After assembly, a servo rotor is balanced by drilling metal away at both ends. The magnets and their steel hubs can't be drilled, so give me a ring for each end: two a motor, 8,000 a year.

The ring sits on a shaft seat of 22.04 js6. At the front the gap between the shaft's collar and the first hub is 4 mm, and the same ring must serve at the rear. Its inner face lies against the hub, about 0.1 mm from the ends of magnets that reach from 16 to 20.3 mm from the axis. It must not divert their flux.

The rotor is fitted through a 42 mm bore. It runs at 6,000 rpm and up to 80 K above room temperature.

A steel ring this close would short-circuit the magnets' ends. Brass is not magnetic, is heavy and drills cleanly, so C360 suits the job. The ring is turned from hollow bar, which saves drilling out the middle.

Balancing works best far from the axis. I take 39 mm outside, which passes the 42 mm bore with 1.5 mm all round. Thickness is the 4 mm of the front gap. A flat-bottomed hole 4 mm across and 3 mm deep at 16 mm radius removes 0.32 g, a correction of 5 g mm. It needs a flat-ended drill: the point of a common 118 degree drill reaches 1.2 mm deeper and would come through to the hub and magnets.

Brass grows more than the steel shaft: 22 mm x 8.5e-6 x 80 K loosens the fit by 0.015 mm. The bore is therefore held to JS6, for at least 0.027 mm of interference cold and about 0.012 mm hot. Chamfers of 0.5 mm lead it on.

The part in build123d (millimetres):

```python
"""Balance ring."""

from build123d import *

LEAD_IN = 0.5  # chamfer at both ends of the bore
HUB_SEAT_D = 22
BALANCE_D, BALANCE_T = 39, 4


def outline(corners, plane=Plane.XY):
    """A sketch through corners (x, y) or (x, y, radius)."""
    with BuildSketch(plane) as sketch:
        with BuildLine():
            Polyline(*[c[:2] for c in corners], close=True)
        make_face()
        for x, y, radius in [c for c in corners if len(c) > 2 and c[2]]:
            fillet(sketch.vertices().sort_by_distance((x, y, 0))[0], radius)
    return sketch.sketch


def turned(profile, mode=Mode.ADD):
    """Revolves corners (radius, z) about the axis."""
    revolve(outline(profile, Plane.XZ), Axis.Z, mode=mode)


def bore_profile(d, length):
    return [(d / 2 + LEAD_IN, 0), (d / 2, LEAD_IN), (d / 2, length - LEAD_IN), (d / 2 + LEAD_IN, length)]


with BuildPart() as ring:
    turned([*bore_profile(HUB_SEAT_D, BALANCE_T), (BALANCE_D / 2 - 0.3, BALANCE_T), (BALANCE_D / 2, BALANCE_T - 0.3), (BALANCE_D / 2, 0.3), (BALANCE_D / 2 - 0.3, 0)])

result = ring.part
```
